Grinding dust must stay out of a robot joint where its wires enter through a notch in the rear cap.

- Notch: 21 mm wide and 8 mm high, from the driver board's face to the cap's outer end face.
- Depth: the plugs end 29 mm from the joint's axis; the cap's wall runs from 31.5 to 33 mm. The notch also cuts through the cap's 1.5 mm floor, from 28.5 mm outward.
- Three wires leave side by side, 3.25 mm from the board: 2.9 mm at −6.5 and −2.5 mm from the notch's middle, and 3.0 mm at +6 mm.
- The wires are already plugged in at both ends when the notch is shut.
- It must come off for service without tools that could harm the wires.
- 390 a year, with no tooling.

Only something soft can close round three wires of slightly different places, so this is a block of natural rubber, 3 mm thick. It fills the space from the plugs to 0.5 mm into the cap's wall.

It is 23.1 mm wide for the 21 mm notch. That tenth of squeeze presses it against both flanks. Its 8 mm height matches the notch. A little peelable silicone keeps it in, and it pulls out for service.

The rubber alone would not keep the dust out. It starts at the plugs, 29 mm from the axis, but the notch in the cap's floor starts at 28.5 mm, which would leave a slot 0.5 mm wide and almost as long as the notch is wide. So each time the seal is fitted, a bead of the same silicone fills that slot from end to end, and peels off again for service. A lip on the rubber could fill it too, but would need a step that can't be cut straight through. The bead is laid at fitting, so the model below holds only the rubber.

Each wire has a hole of its own diameter. Since the plugs are on already, a 0.4 mm slit runs from each hole to the edge, and the seal is pushed on over the wires from the side. The slits open toward the board, whose face then covers them.

Every cut runs straight through, so a laser makes the piece from sheet. There is no die to pay for, and the slits come in the same pass.

The part in FreeCAD (millimetres):

```python
"""Large port seal."""

import FreeCAD as App
import Part
from FreeCAD import Vector

# The large joint module. Its output face lies at z = 0 and looks up; its body lies below.
plate = 7  # thickness of the ring that it is bolted into
gear = 25  # lengths of gear, motor housing and cap
motor = 24
cap = 22
cap_d = 66
brake = 7.5  # brake, height
cable = 6.5  # the wires that pass it, as one bundle
plugs = ((-10, 1), (2, 10))  # a socket of the chain: the edges of its plugs, across it
reach = (29, 13)  # radii of the mouths of the outer sockets, which face +x and -x, and of the inner one, which faces the bore from +y

CAP_WALL = 1.5
BOARD = 1.6
ENCODER_ROOM = 3.4
PLUG_PLAY = 0.5
CORDS = (2.9, 2.9, 3)
CONTACTS = (-6.5, -2.5, 6)

face = -plate - 1  # mounting face
gear_end = face - gear
wall = gear_end - motor  # the housing's rear face
end = wall - cap
back = wall - CAP_WALL  # the brake stands here
rings = back - brake  # the encoder rings begin here
deck = rings - ENCODER_ROOM - BOARD  # the driver's rear face
port = (deck + end + CAP_WALL) / 2  # height of its sockets
room = cap_d - 2 * CAP_WALL
socket_half = plugs[-1][1]


def port_rubber(*wires):
    """Shuts a notch of the cap, squeezed by a tenth and held by peelable silicone; with a hole and a slit for each wire (place, diameter), it goes over them behind the plug. Its origin lies on the socket's mouth."""
    half, thick, slit = 1.1 * (socket_half + PLUG_PLAY), room / 2 + 0.5 - reach[0], 0.4
    part = Part.makeBox(2 * half, deck - end, thick, Vector(-half, end - port, 0))
    for x, d in wires:
        hole = Part.makeCylinder(d / 2, thick, Vector(x, 0, 0))
        hole.rotate(Vector(x, 0, 0), Vector(0, 0, 1), 90)  # the seam lies in the slit
        part = part.cut(hole)
        part = part.cut(Part.makeBox(slit, cable, thick, Vector(x - slit / 2, 0, 0)))
    return part.removeSplitter()


result = port_rubber(*zip(CONTACTS, CORDS))  # at each fitting, a bead of the silicone fills the 0.5 slot between it and the cap's floor
Part.show(result)
```
